Joins a robot's shoulder to its upper arm tube. The shoulder ends in a socket, 172 mm bore and 18 mm deep, inside a rim of 196 mm. At 11 mm below its face it has twelve radial holes for M6 screws, the first at 15°, and six 8 mm dowel holes, the first at 0°, reamed through socket and flange together. The tube, 120 mm outside and 110 mm inside, begins 16 mm beyond the socket's face; 47 mm from its end it has eight holes for M5 screws, the first at 22.5°. It is also glued to the flange's spigot, with at least 0.15 mm a side for the glue. About 800 N m of bending passes in every pick, over millions of picks. Cables and two 8 mm hoses need a central passage. 200 a year, indoors.

With only 16 mm between socket and tube there is no room for a cone, so the moment turns a sharp corner where the tube's spigot rises from a nearly flat disc. Fatigue at that corner governs.

A 6 mm spigot wall would see 800,000 / 48,100 = 17 MPa there, before the corner multiplies it. I leave the wall 19 mm thick round a 72 mm bore, which brings it to 7.6 MPa and still passes the cables. The disc bends too, and that weighs more. The socket holds it with up to 800,000 / (π × 86²) = 34 N/mm, 31 mm outside the corner, so each millimetre of the corner takes about 34 × 86 / 55 × 31 = 1,650 N mm, and the 18 mm disc sees 6 × 1,650 / 18² = 31 MPa. If the sharp corner triples the two together, each pick swings it from 0 to 116 MPa, or 58 either side of a mean of 58. 6061-T6 bears about 97 MPa reversed and breaks at 310: 58 / 97 + 58 / 310 = 0.79, so it holds, without much to spare. Beyond the root the bore opens in a taper, and the wall is down to 6 mm before the M5 threads.

The socket's spigot is 171.86 mm across, with a ring 10.5 mm thick for the M6 threads. Six holes, reamed with the flange in its socket, take dowels: the most loaded carries about 2 × 800,000 / (6 × 86) = 3.1 kN in shear. All of this is round, so it is turned from thick 6061 tube.

The model, in build123d:

```python
"""Shoulder flange."""

import math
from collections import namedtuple
from functools import cache
from types import SimpleNamespace as Sizes
from build123d import *

SHOULDER_OFFSET = 225
UPPER_ARM = 850
SEAM_GAP = 0.5
SLIDE_RING_T = 2
BEARING_B = 7
STANDOFF = 8
BOARD_T = 1.6
SLIP = 0.07
SPRING_ROOM, SPRING_LIP = 1.5, 1.5  # behind the rear bearing


def socket(od, bore, depth, at, band, m, count, length, pin=None, pins=0):
    """A mouth that takes a spigot: its radial screws and dowels stand at `at` from the face, under a band. The dowels carry the link's moments in shear."""
    return Sizes(od=od, bore=bore, depth=depth, at=at, band=band, m=m, count=count, length=length, pin=pin, pins=pins)


Pin = namedtuple("Pin", "d length")
LARGE_PIN = Pin(8, 20)
MEDIUM_PIN = Pin(6, 16)
LARGE_SOCKET = socket(196, 172, 18, 11, 20, 6, 12, 20, LARGE_PIN, 6)
ELBOW_SOCKET = socket(162, 142, 15, 9, 17, 5, 12, 20, MEDIUM_PIN, 6)
MEDIUM_SOCKET = socket(144, 124, 13, 7, 14.5, 5, 12, 16, MEDIUM_PIN, 6)
Port = namedtuple("Port", "angle r way pegs", defaults=(1, 0))  # a board socket's mouth; way: 1 toward the rim, -1 toward the bore; pegs: the span of its two pegs
WIDE_PORTS = {"neck power": Port(0, 48, 1, 17.1), "neck bus": Port(28, 59), "axis bus": Port(130, 31, -1), "brake": Port(156, 59), "motor": Port(180, 58.8, 1, 11.4), "encoder": Port(204, 59)}
LARGE_BOARD = Sizes(name="Large", d=120, bore=44, pcd=104, amps=36, cooled=True, ports={**WIDE_PORTS, "axis power": Port(90, 33.5, -1, 17.1)})
MEDIUM_BOARD = Sizes(name="Medium", d=120, bore=44, pcd=104, amps=25, cooled=True, ports={**WIDE_PORTS, "axis power": Port(90, 31, -1)})
SLEEVE_LIP = 2
RING_SEAT = 3.5
HEAT_PLATE_T = 5
HEAT_GAP = 1.5


def module(name, socket, board, gear, motor, brake, speed, **own):
    """One size of joint. Its z runs from the gear's seat toward the cap."""
    s = Sizes(name=name, socket=socket, board=board, gear=gear, motor=motor, brake=brake, speed=speed, **own)
    s.seat = SLIDE_RING_T + gear.m + gear.flange  # behind the housing's front face
    s.output_t = socket.depth + s.seat + SEAM_GAP - gear.out
    s.web = s.output_t - gear.out_m
    s.input = gear.depth + gear.stub
    s.stack = s.input + 4
    s.barrel = s.stack + motor.stack + 2
    s.wall = max(s.barrel + gear.in_m, s.barrel + motor.ends - 2) + 1.5
    s.back = s.wall + BEARING_B + SPRING_ROOM + SPRING_LIP
    s.tail = s.back + brake.h + STANDOFF - 1
    s.reader = s.back + brake.h + STANDOFF
    s.driver = s.reader + BOARD_T + STANDOFF
    s.sleeve_z = SLEEVE_LIP - gear.out - s.web
    s.sleeve_l = s.reader + BOARD_T + 1.5 + RING_SEAT - s.sleeve_z
    s.rpm = speed * gear.ratio // 6
    s.rated, s.peak = (min(limit, round(torque * gear.ratio * gear.efficiency)) for limit, torque in ((gear.rated, motor.torque), (gear.peak, motor.peak)))
    return s


LARGE = module(
    "Large", LARGE_SOCKET, LARGE_BOARD, bearing=(50, 65), tail_bore=44, sleeve=(40, 2), pilot=167, lip=6, ring=16, recess=120, skirt=190.5, speed=90,
    gear=Sizes(size=50, ratio=160, rated=688, peak=1534, moment=1130, efficiency=0.6, od=190, flange=16, pcd=180, count=18, m=6, screw=35, body=160, depth=54, stub=8, out=28, out_d=134, out_pcd=100, out_m=8, out_screw=16,
               pilot=66, shaft=62, bore=52, in_d=70, in_pcd=61, in_m=4, in_screw=45, grams=(6700, 1700, 850)),
    motor=Sizes(od=130, stack=35, ends=6.5, gap=100, bore=80, rim=3, slots=24, poles=28, torque=7.8, peak=12, amps=36, lead=7, grams=(940, 570, 750)),
    brake=Sizes(d=120, h=26, pcd=100, m=4, screw=30, torque=12, grams=(1050, 150)))
MEDIUM = module(
    "Medium", ELBOW_SOCKET, MEDIUM_BOARD, bearing=(40, 52), tail_bore=33, sleeve=(30, 1.5), pilot=131, lip=5, ring=13, recess=104, skirt=153, speed=150,
    gear=Sizes(size=40, ratio=120, rated=382, peak=802, moment=850, efficiency=0.65, od=152, flange=13, pcd=142, count=18, m=5, screw=30, body=125, depth=40, stub=7, out=24, out_d=106, out_pcd=88, out_m=6, out_screw=12,
               pilot=56, shaft=52, bore=42, in_d=62, in_pcd=52, in_m=4, in_screw=40, grams=(3400, 1150, 480)),
    motor=Sizes(od=100, stack=28, ends=6, gap=75, bore=62, rim=2.5, slots=24, poles=28, torque=4.5, peak=9, amps=25, lead=6, grams=(475, 340, 310)),
    brake=Sizes(d=112, h=18, pcd=86, m=4, screw=20, torque=6, grams=(620, 80)))
LARGE_CAP = Sizes(name="Large", r=101, bulge=28, h=47, edge=10, m=4, screw=12, boss=14, vent=(4, 10, 9))
MEDIUM_CAP = Sizes(name="Medium", r=82, bulge=18, h=52, edge=10, m=4, screw=12, boss=14, vent=(3.5, 8, 9))


def housing(name, module, cap, neck, reach, front, step, top, wall):
    """reach: to the neck's face; front, step, top: z of the front face, the body's end and the cap's face."""
    h = Sizes(name=name, module=module, cap=cap, neck=neck, reach=reach, front=front, step=step, top=top, wall=wall, r=cap.r, nose=cap.r - 1, seam=top - cap.h)
    h.seat = front + module.seat if module else None
    h.floor = h.seat + module.lip + module.ring if module else front + ELBOW_SOCKET.depth + 6
    h.ledge = h.seat + module.driver - HEAT_GAP - HEAT_PLATE_T if module and module.board.cooled else None
    return h


SHOULDER = housing("Shoulder housing", LARGE, LARGE_CAP, LARGE_SOCKET, 122, 122 + SEAM_GAP - SHOULDER_OFFSET, -74, 138, 5)
ELBOW_DRIVE = housing("Elbow drive housing", MEDIUM, MEDIUM_CAP, MEDIUM_SOCKET, 97, -82, -58, 126, 4.5)
UPPER_TUBE = Sizes(d=120, wall=5, m=5, screw=10)
SHOULDER_ROOT = Sizes(bore=72, top=22, taper=30, chamfer=1)  # the flat shoulder flange has a thick wall where its spigot rises; it tapers out before the tube's screws
SHOULDER_FLANGE = Sizes(socket=LARGE_SOCKET, tube=UPPER_TUBE, rim=6, cone=14, length=16, screws=47, steps=[(81, 6), (80, 11), (69, 11), (68, 14)], root=SHOULDER_ROOT)
UPPER_ELBOW_FLANGE = Sizes(socket=MEDIUM_SOCKET, tube=UPPER_TUBE, rim=6, cone=30, length=40, screws=13, steps=[], root=None)
UPPER_TUBE.length = UPPER_ARM - SHOULDER.reach - SHOULDER_FLANGE.length - ELBOW_DRIVE.reach - UPPER_ELBOW_FLANGE.length
UPPER_TUBE.screws = (SHOULDER_FLANGE.screws, UPPER_TUBE.length - UPPER_ELBOW_FLANGE.screws)
TUBE_GRIP, TUBE_SCREWS, GLUE_GAP = 20, 8, 0.3  # the spigot's length past its screws
Bore = namedtuple("Bore", "at way d depth pitch thread sink ream", defaults=(0, 0, 0, False))
PITCH = {3: 0.5, 4: 0.7, 5: 0.8, 6: 1, 8: 1.25, 10: 1.5, 12: 1.75, 16: 2}


def polar(r, angle, z=0):
    return Vector(r * math.cos(math.radians(angle)), r * math.sin(math.radians(angle)), z)


def circle_of(pcd, count, z=0, start=0):
    return [polar(pcd / 2, start + 360 * k / count, z) for k in range(count)]


def plain(points, way, d, wall, sink=0, ream=False):
    """Holes through a wall."""
    return [Bore(Vector(p), way, d, wall, sink=sink, ream=ream) for p in points]


def tapped(points, way, m, wall, pitch=0):
    """Threads through a wall."""
    return [Bore(Vector(p), way, m, wall, pitch or PITCH[m], wall) for p in points]


def radial(r, count, z):
    """Points on a barrel, half a pitch off the x axis, each with the way to the axis."""
    return [([polar(r, a, z)], -polar(1, a)) for a in (360 * (k + 0.5) / count for k in range(count))]


def outline(points):
    """A face from corners (x, y) or (x, y, radius)."""
    corners, edges, ends = [Vector(*p[:2]) for p in points], [], []
    for k, (p, corner) in enumerate(zip(points, corners)):
        r = p[2] if len(p) > 2 else 0
        back, on = (corners[k - 1] - corner).normalized(), (corners[(k + 1) % len(points)] - corner).normalized()
        half = math.radians(back.get_angle(on)) / 2
        leg = r / math.tan(half) if r else 0
        ends.append((corner + back * leg, corner + on * leg))
        if r:
            edges.append(Edge.make_three_point_arc(ends[-1][0], corner + (back + on).normalized() * (r / math.sin(half) - r), ends[-1][1]))
    edges += [Edge.make_line(a[1], b[0]) for a, b in zip(ends, ends[1:] + ends[:1]) if (a[1] - b[0]).length > 1e-6]
    face = Face(Wire(edges))
    return face if face.normal_at().Z > 0 else -face


def spin(points, mode=Mode.ADD):
    """Revolves a half section of (radius, z) about z."""
    revolve(Plane.XZ * outline(points), Axis.Z, mode=mode)


def tap_drill(bore):
    return round(round((bore.d - bore.pitch) * 10 + 0.01) / 10, 1)


def is_blind(bore):
    return 0 < bore.thread < bore.depth


@cache
def cutter(d, depth, core, thread, sink):
    mouth = [(sink / 2 + 1.5, -1.5), (d / 2, (sink - d) / 2)] if sink else [(d / 2, -1)]
    floor = [(d / 2, thread), (core / 2, thread), (core / 2, depth), (0, depth + 0.3 * core)] if core else [(d / 2, depth + 1), (0, depth + 1)]
    return Solid.revolve(Plane.XZ * outline([(0, mouth[0][1]), *mouth, *floor]), 360, Axis.Z)


def drill(bores):
    add([Plane(origin=b.at, z_dir=b.way) * cutter(b.d, b.depth, tap_drill(b) if is_blind(b) else 0, b.thread, b.sink) for b in bores], mode=Mode.SUBTRACT)


def dowel_ways(s, r, z):
    """Between the screws: points on a barrel, each with the way to the axis."""
    return [(at, -polar(1, 360 * k / s.pins)) for k, at in enumerate(circle_of(2 * r, s.pins, z))]


def tube_flange_profile(f):
    """z = 0 on the neck's face; the tube goes on at +z."""
    s, t = f.socket, f.tube
    spigot, seat, end = s.bore / 2 - SLIP, t.d / 2 - t.wall - GLUE_GAP / 2, f.length + f.screws + TUBE_GRIP
    mouth, floor, bore, rim = spigot - 1.75 * s.m, -2, seat - 6, s.od / 2
    inside = [(bore, f.cone - 6)]
    if f.root:
        throat, edge = f.root.bore / 2, f.root.chamfer
        inside = [(bore, f.root.top + f.root.taper), (throat, f.root.top), (throat, floor + edge), (throat + edge, floor)]
    return [(mouth, 0.3 - s.depth), (spigot - 0.8, 0.3 - s.depth), (spigot, 1.1 - s.depth), (spigot, 0), (rim, 0), (rim, f.rim - 1), (rim - 1, f.rim), *f.steps, (t.d / 2, f.cone), (t.d / 2, f.length),
            (seat, f.length), (seat, end - 1.5), (seat - 1, end), (bore, end), *inside, (mouth, floor)]


def tube_flange_holes(f):
    s, t = f.socket, f.tube
    return [*(b for at, way in radial(s.bore / 2, s.count, -s.at) for b in tapped(at, way, s.m, 1.75 * s.m)),
            *(b for at, way in dowel_ways(s, s.bore / 2, -s.at) for b in plain([at], way, s.pin.d, 1.75 * s.m + 1, ream=True)),
            *(b for at, way in radial(t.d / 2 - t.wall, TUBE_SCREWS, f.length + f.screws) for b in tapped(at, way, t.m, 6))]


f = SHOULDER_FLANGE
profile = tube_flange_profile(f)
bores = tube_flange_holes(f)

with BuildPart() as piece:
    spin(profile)
    if bores:
        drill(bores)

result = piece.part
```
